A patrol robot's bumper stands ahead of its front axle box on two brackets. This is the right one. Ten are needed a year.

Datum: X forward from midway between the axles, Y left, Z up from the ground (mm).

- Axle box: side face at y=−112, front end at x=580. M8 bolts at (x,z)=(550,275) and (550,345).
- Bumper: its back face leans through (x,z)=(802,410.4) and (773,215.4). M6 screws enter from the front at y=−94, 54 and 158 down that face from the upper point. Nobody can hold a nut behind them.
- Steering gaiters beside the box reach x=564 and z=241; one outline must serve both sides of the robot.
- Push: half of 1,000 N rearward.
- Towing: a hook or lashing near x=722, z=260, with 1.1 kN on one side.
- Outdoors, in spray and road salt.

The push runs straight back, so the bracket is mainly an upright plate in line with it, lying flat on the axle box. One flange folds inward at the front to meet the bumper. It is 3.04 mm S235, laser-cut, folded once and powder-coated. Steel suits the tow eye, where a hook bears on a thin edge.

The flange reaches in to y=−76 and is 132 mm high. Each bracket takes 500 N at the screws, about 19.5 mm from the plate's middle: 9.8 N m on a section modulus of 203 mm³, or 48 MPa at the fold.

Self-clinching M6 nuts in the flange let the bumper be fitted from the front alone.

Beside the box the plate's lower edge stays at z=245, 4 mm over the highest gaiter. Ahead of the box it drops to about 185, which leaves some 15 mm of metal under the 25 mm tow eye.

CAD program (OpenSCAD, mm):

```openscad
// Right bumper mount.

$fn = 96;

STEEL_SHEET = 3.04;
STEEL_R = 3.5;
BOX_Y = 112;
BOX_END = 580;
MOUNT_BOLTS = [[550, 275], [550, 345]];
TOW_EYE_D = 25;
NOSE_EYE = [722, 260];
CLINCH_HOLE = 8.7;
BUMPER_FACE = [[805, 410], [776, 215]];  // upper and lower point of the sloping face, in x and z
BUMPER_Y = 94;
BUMPER_DOWN = [54, 158];
CLEAR_8 = 9;
MOUNT_X = MOUNT_BOLTS[0][0] - 18;
MOUNT_TOP = 42;
MOUNT_BOTTOM = 174;
WEB_TO = 76;
CORNER_R = 10;
eps = 0.01;

slope = BUMPER_FACE[0] - BUMPER_FACE[1];
tilt = atan2(slope[0], slope[1]);

// A point of the side profile, measured down along the bumper face and back from it.
function corner(down, back) =
    BUMPER_FACE[0] - down * [sin(tilt), cos(tilt)] - back * [cos(tilt), -sin(tilt)];

// Puts the origin at the top of the bumper face, with X outward and Z up along it.
module on_face() {
    translate([BUMPER_FACE[0][0], 0, BUMPER_FACE[0][1]])
        rotate([0, tilt, 0])
            children();
}

// The section of the bent sheet: a web behind the face and one leg beside the axle box.
module section() {
    y = BOX_Y + STEEL_SHEET;
    bend = STEEL_R + STEEL_SHEET;

    module bend_core() {
        translate([-400, 0])
            square([400 - STEEL_SHEET - bend, y - bend]);
    }

    intersection() {
        difference() {
            offset(r = bend) bend_core();
            offset(r = STEEL_R) bend_core();
        }
        translate([-320, WEB_TO]) square([320, y - WEB_TO + 1]);
    }
}

// The side outline; it runs out past the face, so the web keeps square ends.
module side_outline() {
    offset(r = -CORNER_R) offset(delta = CORNER_R)
        offset(r = CORNER_R) offset(delta = -CORNER_R)
            polygon([
                corner(MOUNT_TOP, -20),
                corner(MOUNT_TOP, 25),
                [MOUNT_X, 368],
                [MOUNT_X, 245],
                [BOX_END, 245],
                [BOX_END + 10, 185],
                corner(MOUNT_BOTTOM, 25),
                corner(MOUNT_BOTTOM, -20)
            ]);
}

// A channel's left leg and the part of its web that lies behind the sloping face.
module mount() {
    intersection() {
        on_face()
            linear_extrude(height = 800, center = true)
                section();
        rotate([90, 0, 0])
            linear_extrude(height = 300, center = true)
                side_outline();
    }
}

module cross_holes(diameter, spots) {
    for (p = spots)
        translate([p[0], BOX_Y + STEEL_SHEET + eps, p[1]])
            rotate([90, 0, 0])
                cylinder(d = diameter, h = STEEL_SHEET + 2 * eps);
}

module bumper_holes() {
    on_face()
        for (down = BUMPER_DOWN)
            translate([-2 * STEEL_SHEET - eps, BUMPER_Y, -down])
                rotate([0, 90, 0])
                    cylinder(d = CLINCH_HOLE, h = 2 * STEEL_SHEET + eps);
}

module bumper_mount() {
    difference() {
        mount();
        cross_holes(CLEAR_8, MOUNT_BOLTS);
        cross_holes(TOW_EYE_D, [NOSE_EYE]);
        bumper_holes();
    }
}

mirror([0, 1, 0]) bumper_mount();
```
